When a reception robot speaks, its mouth lights up. This part is the mouth. Datum: the neck's axis, front at −y, heights above the floor, in mm.

- Opening: a smile cut through the face's 2.5 mm wall. It is 8.5 high in the middle (1,217 to 1,225.5), with its corners 19 to each side and 6 above height 1,222, rounded to 1.3.
- The face's front is at about y = −77 there. The mouth should follow its curve flush.
- It is fitted from the front.
- Lamp: one red 5 mm LED, 8.6 long, with a 5.8 flange, put in from behind. Nothing else holds it.
- The mouth should glow evenly and look pale pink when off.
- 150 a year, indoors, no load.

Three small lamps have to light a wide, thin shape, so the material itself must scatter the light. Sintered nylon does, and it can be left unpainted in pale pink.

The lens follows the opening with 0.1 mm of clearance, which narrows to about 0.05 mm near the corners, and is glued in. Its front is the face's own curve, and it is 4 mm thick, a little more than the wall.

A round boss, 8 mm across, runs back from the middle with a 5.1 mm bore for the LED. The boss has to pass through the opening from the front, which is only 8.5 mm high, so its top is cut off at the lens's own outline: it reaches from 1,218 to 1,225.4. The bore's centre is 0.7 mm below 1,222, about midway up the opening, which leaves 0.75 mm of wall beneath it. The lamp's flange stops against the boss's rear end, and a drop of epoxy keeps it there, since the bore is 0.1 mm wider than the lamp.

The bore ends at y = −71. That leaves about 6 mm of nylon before the lamp, which softens its bright spot.

One lamp alone does not make the mouth glow evenly, though. The ends lie about 18 mm from it and the middle 6 mm, so by distance alone they get (6/18)² = 1/9 of the light, and the nylon scatters away much of that. So the lens has two more bosses, 12 mm to each side of the middle at height 1,223.8, with 3.1 mm bores for red 3 mm LEDs. They are 5 mm across, about the most that the opening lets through there. Their bores also end at y = −71, about 6 mm behind the face. A 3 mm LED reaches only about 4.3 mm past its flange, so these bosses stop at y = −66, 4 mm short of the middle one's rear end, and the lamps come close to the ends of their bores.

The mouth's ends are then about 8 mm from a lamp. If all three are equally bright, the ends get (6/8)² + (6/18)² + (6/30)² = 0.71, and the middle 1 + 2 × 6²/(6² + 12²) = 1.4. That is half of the middle's light instead of a ninth, and a gradual fall to half passes for even.

The brief has only the middle lamp. The two 3 mm LEDs are asked of the lighting's designer, as bright as the middle one and in parallel with it, each with its own resistor. They too are put in from behind and kept with a drop of epoxy.

The model, in CadQuery:

```python
"""Mouth lens."""

import math
import cadquery as cq

FRONT = (0, -1, 0)
HEAD = ((1181, 31, -48, 42, 0, 2.1, 0, 0), (1195, 46, -63, 55, 1, 2.1, 0, 0), (1215, 64, -75, 72, 3, 2.1, 0, 0),
        (1235, 78, -81, 85, 4, 2.1, 0, 0), (1258, 88, -84, 94, 5, 2.1, 0, 0), (1282, 93, -85, 98, 5, 2.1, 0, 0),
        (1310, 94, -86, 98, 5, 2.1, 0, 0), (1334, 89, -84, 90, 4, 2.1, 0, 0), (1348, 82, -79, 83, 3, 2, 0, 0),
        (1362, 73, -71, 75, 2, 2, 0, 0), (1400, 49, -47, 51, 2, 2, 0, 0), (1418, 29, -27, 31, 2, 2, 0, 0), (1427, 11, -9, 13, 2, 2, 0, 0))
TURNS, CREASE = (0, 10, 18, 27, 39, 55, 72, 90, 112, 135, 157, 180), 23  # degrees from the front: a section's points, the facet's edge
RESIN_WALL = 2.5
MOUTH_Z, MOUTH = 1222, (32, 10)
SIDE_LAMPS = [(x, -66, MOUTH_Z + 1.8) for x in (12, -12)]  # the rear ends of their bosses, where the lamps' flanges stop


def ring(z, half, front, back, mid, n, facet, x):
    """The points of one section, from the middle of the back round by +x."""
    points = []
    for turn in (*TURNS[::-1], *(-t for t in TURNS[1:-1])):
        s, c = math.sin(math.radians(turn)), math.cos(math.radians(turn))
        r = (abs(s) ** n + abs(c) ** n) ** (-1 / n)
        y = mid - r * c * (mid - front + facet if c > 0 else back - mid) + facet * max(1 - (turn / CREASE) ** 2, 0)
        points.append(cq.Vector(x + half * r * s, y, z))
    return points


def faired(rows, step):
    """Rows at even steps, on curves that pass through the given ones and never overshoot them."""
    runs = [math.hypot(b[0] - a[0], max(abs(v - u) for u, v in zip(a[1:4], b[1:4]))) for a, b in zip(rows, rows[1:])]
    rates = [[(v - u) / h for u, v in zip(a, b)] for a, b, h in zip(rows, rows[1:], runs)]
    slopes = [rates[0], *([2 * p * q / (p + q) if p * q > 0 else 0 for p, q in zip(a, b)] for a, b in zip(rates, rates[1:])), rates[-1]]
    count, out = round(sum(runs) / step), []
    for i in range(count + 1):
        s, k = i * sum(runs) / count, 0
        while k < len(runs) - 1 and s > runs[k]:
            s, k = s - runs[k], k + 1
        t, h = s / runs[k], runs[k]
        out.append([(1 + 2 * t) * (1 - t) ** 2 * a + t * (1 - t) ** 2 * h * p + t * t * (3 - 2 * t) * b + t * t * (t - 1) * h * q
                    for a, b, p, q in zip(rows[k], rows[k + 1], slopes[k], slopes[k + 1])])
    return out


def skin(rows, step, inset=0.0):
    """The smooth solid through rows, or what lies inset inside it; an end stays at its height where the skin is steep, and moves in too where it is nearly flat."""
    grid = [ring(*row) for row in faired(rows, step)]
    knots = [180 - t for t in (*TURNS[::-1], *(-t for t in TURNS[1:]))]
    wires = []
    for i, row in enumerate(grid):
        below, above = grid[max(i - 1, 0)], grid[min(i + 1, len(grid) - 1)]
        line = cq.Edge.makeSpline(row, periodic=True, parameters=knots)
        points = [p + line.tangentAt(k, mode="parameter").cross(b - a).normalized() * inset
                  for p, k, a, b in zip(row, knots, below, above)]
        if i in (0, len(grid) - 1):
            level = sum(p.z for p in points) / len(points)
            points = [cq.Vector(p.x, p.y, level) if abs(level - row[0].z) > 0.6 * abs(inset) else p + (b - a) * ((row[0].z - p.z) / (b.z - a.z))
                      for p, a, b in zip(points, below, above)]
        wires.append(cq.Wire.assembleEdges([cq.Edge.makeSpline(points, periodic=True, parameters=knots)]))
    return cq.Workplane(obj=cq.Solid.makeLoft(wires))


def rods(starts, way, d, length):
    """Round rods from each start along way."""
    return cq.Workplane().newObject(
        [cq.Solid.makeCylinder(d / 2, length, cq.Vector(*start), cq.Vector(*way)) for start in starts]
    )


def mouth_prism(grow):
    half, high = MOUTH[0] / 2 + grow, MOUTH[1] / 2 + grow
    left, right = (-half - 3, MOUTH_Z + high + 1), (half + 3, MOUTH_Z + high + 1)
    smile = (
        cq.Sketch()
        .arc(left, (0, MOUTH_Z - high), right)
        .arc(right, (0, MOUTH_Z + high - 1.5), left)
        .assemble()
        .vertices()
        .fillet(1.3 + grow / 2)
        .reset()
    )
    return cq.Workplane("XZ", origin=(0, -55, 0)).placeSketch(smile).extrude(45)


room = (
    skin(HEAD, 20, RESIN_WALL + 1.5)
    .cut(rods([(0, -62, MOUTH_Z)], FRONT, 8, 30))  # holds a 5 mm lamp
    .cut(rods(SIDE_LAMPS, FRONT, 5, 30))  # hold 3 mm lamps, which light the ends
)
lens = (
    mouth_prism(-0.1)
    .intersect(skin(HEAD, 20))
    .cut(room)
    .cut(rods([(0, -61, MOUTH_Z - 0.7)], FRONT, 5.1, 10))
    .cut(rods([(x, y + 1, z) for x, y, z in SIDE_LAMPS], FRONT, 3.1, 6))
)

result = lens
```
